- A grip on the front of a rack chassis, one at each side, for drawing it out along its rails. It isn't for lifting.
- Neighbour: a steel ear 2.66 mm thick. Datum is the lower of two 3.4 mm holes in it; the other is 64 mm straight above. Both are countersunk at the back, where a tool can reach.
- Load: the chassis may weigh 50 kg. At a rail friction of 0.3 the pull is about 150 N, and one hand may take it all.
- Fingers need at least 20 mm behind the grip. It may stand at most 35 mm in front of the ear.
- Handled often, indoors; black.
- 6,000 a year.

One bent rod does the whole job: mild steel, 7.938 mm (5/16 inch), powder coated after tapping, with the threads plugged.

Taken as a beam resting on its two legs, the grip sees 150 x 64 / 4 = 2,400 N·mm. Over a section modulus of 49 mm³ that is 49 MPa, far below the steel's 235 MPa yield.

The rod's centre line stands 26 mm out, which leaves 22 mm for fingers and brings the front to 30 mm. The bends have a 10 mm radius on the centre line, more than one rod diameter. Each leg keeps 16 mm straight, so the 8 mm deep M3 thread in its end stays clear of the bend.

An M3 x 8 countersunk screw from behind passes 2.66 mm of ear and holds in 5.3 mm of thread. About 2.5 mm of steel remains around each hole.

The model, in CadQuery:

```python
"""Handle.

The origin lies on the ear's front face, 71 mm straight below the lower hole.
Z points up, and the grip stands out toward -Y.
"""

import cadquery as cq

M3 = 3
HANDLE_Z = (71, 135)
HANDLE_OUT = 26
HANDLE_D = 7.938
HANDLE_R = 10
HANDLE_TAP = 8

low, high = HANDLE_Z
path = (
    cq.Workplane("YZ")
    .moveTo(0, low)
    .lineTo(HANDLE_R - HANDLE_OUT, low)
    .tangentArcPoint((-HANDLE_OUT, low + HANDLE_R), relative=False)
    .lineTo(-HANDLE_OUT, high - HANDLE_R)
    .tangentArcPoint((HANDLE_R - HANDLE_OUT, high), relative=False)
    .lineTo(0, high)
)
taps = (
    cq.Workplane("XZ")
    .pushPoints([(0, low), (0, high)])
    .circle(M3 / 2)
    .extrude(HANDLE_TAP)
)

result = (
    cq.Workplane("XZ")
    .center(0, low)
    .circle(HANDLE_D / 2)
    .sweep(path)
    .cut(taps)
)
```
